Inside the robot's moving head a small circuit board needs a support, which also carries a home flag and a cable clip. Datum: x from the head plate's right face, y back from its front edge, z up from its two M3 threads, which are at y 7.5 and 21.5.

- Board 38 x 66, middle at x 23, y 36.5; holes 30 x 58 apart. Its underside is at z 24.
- Flag: hangs from a face at z 18, by M3 screws at x 30, y 13.5 and 21.5.
- Clip: on an upright face at x 57.5 that looks toward the head plate; M3 at y 23.5, z 1.
- Three 3 mm leads rise at x 47.8 to 53.8, y 42 to 65.
- Cover: front at y 0, side at x 61.5. Room behind to y 80.
- At the rear stop a motor comes under the shelf: x 3 to 50, from y 34 back, up to z 6.
- The pipettor's slide carries a lug up and down past the shelf's left edge: x up to 1.5, y 42.5 to 66.5, from below the shelf to above the board.

Load: the board's weight and the cable's pull, at 400 mm/s. 300 a year.

Three of the faces are at right angles, so one folded sheet gives them all: a top for board and flag, a left flange against the head plate, and a right flange for the clip. The board weighs some 20 g, and 2 N is allowed for the cable's pull. At x 58 that bends the top, which is 29 mm wide at the left flange, with 2 x 58 / (29 x 1.5² / 6) = 11 MPa, against a yield of at least 160; 1.5 mm 5052 is enough, and folds without cracking.

The top's underside is at z 18, the flag's face, which also passes 12 mm over the motor. Both flanges end by y 31.5, ahead of where the motor stops. They hang 26 and 24 mm from the top's upper face, to reach the screws and the clip.

Behind y 31.5 the top narrows to x 45, which leaves the rising leads 1.3 mm. The board overhangs nothing there, as its right edge is at x 42. On the left the top steps in to x 3.5, 2 mm clear of the slide's lug.

The sheet is laser-cut, folded twice and left bare. Board, flag and clip fasten to press-in standoffs and nuts in 4.2 mm holes, since 1.5 mm is too thin to tap well for M3. The left flange has plain clearance holes.

The two rear standoffs set where the top ends. M3 standoffs want about 6 mm from their middle to an edge, and a top that ended at y 70.5 would give them 5. Behind there is room, so it ends at y 71.5. On the left the rear standoff is only 4.5 mm from the side, and the slide's lug leaves no room to widen the top: 6 mm would bring it within 0.5 mm of the lug. So a fixture backs that edge while the standoff is pressed in, or the sheet would bulge and grip it less.

The model, in CadQuery:

```python
"""Shelf. The brief's datum lies at x -24, y 205.5, z 279 here; the axes point the same way."""

import math

import cadquery as cq

CLEAR = {3: 3.4, 4: 4.5, 5: 5.5, 6: 6.6}
CLINCH = {3: (4.2, 6.3, 1.5), 4: (5.4, 7.9, 2)}  # self-clinching nut: shank, body, height
LIGHT_SKIN = 1.5
ARM_W = 40
ARM_WALL = 3
ARM_IN = ARM_W / 2 - ARM_WALL
ARM_SKIM = 0.5
ARM_SEAT = ARM_IN + ARM_SKIM  # from the middle of the arm that carries the head to the seat of its rail; the head plate's place follows from it
Y_BLOCK = (34, 24, 57, 4.5)
Y_BLOCK_X = ARM_SEAT - Y_BLOCK[1]
Y_CARRIAGE_T = 9.5
Y_SPACER_T = 8
HEAD_PLATE_T = 8
HEAD_PLATE_XS = (Y_BLOCK_X - Y_CARRIAGE_T - Y_SPACER_T - HEAD_PLATE_T, Y_BLOCK_X - Y_CARRIAGE_T - Y_SPACER_T)
SHELF_Z, SHELF_YS, SHELF_RIGHT, SHELF_SCREWS, SHELF_CLIP = 297, (207, 277), 35, [(213, 279), (227, 279)], (229, 287)  # the clip stands back, so that the cable bends gently with the head at the front
HEAD_BOARD_AT = (-1, 242)
HEAD_BOARD_HOLES = [(x, y) for x in (-15, 15) for y in (-29, 29)]
Y_FLAG_SCREW_YS = (219, 227)
RIGHT = 1
LEFT = -1


def flange(start, length, out, height, t):
    """A right-angle bend of radius t, and its leg. start: the front end of the sheet's edge on its inner face; height: over the outer face."""
    c = math.sqrt(0.5)
    return (
        cq.Workplane("XZ", origin=start)
        .moveTo(0, t)
        .threePointArc((out * 2 * t * c, 2 * t * c - t), (out * 2 * t, -t))
        .lineTo(out * 2 * t, t - height)
        .lineTo(out * t, t - height)
        .lineTo(out * t, -t)
        .threePointArc((out * t * c, t * c - t), (0, 0))
        .close()
        .extrude(-length)
    )


CLIP_SCREW_DZ = 7
HEAD_BOARD_SCREWS = [(HEAD_BOARD_AT[0] + x, HEAD_BOARD_AT[1] + y) for x, y in HEAD_BOARD_HOLES]
Y_FLAG_SCREWS = [(6, y) for y in Y_FLAG_SCREW_YS]

t, (front, rear) = LIGHT_SKIN, SHELF_YS
left, right, ear = HEAD_PLATE_XS[1] + 2 * t, SHELF_RIGHT - 2 * t, SHELF_CLIP[0] + 8

shelf = (
    cq.Workplane("XY", origin=(0, 0, SHELF_Z))
    .polyline([(left, front), (right, front), (right, ear), (21, ear), (21, rear), (left + 0.5, rear), (left + 0.5, 240), (left, 236)])
    .close()
    .extrude(t)
    .edges("|Z and >Y")
    .fillet(2)
    .edges("|Z")
    .edges(cq.selectors.NearestToPointSelector((21, ear, SHELF_Z + t / 2)))
    .fillet(2)
)
shelf = shelf.union(flange((left, front, SHELF_Z), 236 - front, LEFT, 26, t))
shelf = shelf.union(flange((right, front, SHELF_Z), ear - front, RIGHT, 24, t))

shelf = shelf.cut(
    cq.Workplane("YZ", origin=(HEAD_PLATE_XS[1], 0, 0))
    .pushPoints(SHELF_SCREWS)
    .circle(CLEAR[3] / 2)
    .extrude(t)
)
shelf = shelf.cut(
    cq.Workplane("YZ", origin=(SHELF_RIGHT, 0, 0))
    .center(SHELF_CLIP[0], SHELF_CLIP[1] - CLIP_SCREW_DZ)
    .circle(CLINCH[3][0] / 2)
    .extrude(-t)
)
shelf = shelf.cut(
    cq.Workplane("XY", origin=(0, 0, SHELF_Z))
    .pushPoints(HEAD_BOARD_SCREWS + Y_FLAG_SCREWS)
    .circle(CLINCH[3][0] / 2)
    .extrude(t)
)  # the left edge is backed while the rear standoff beside it is pressed in

result = shelf
```
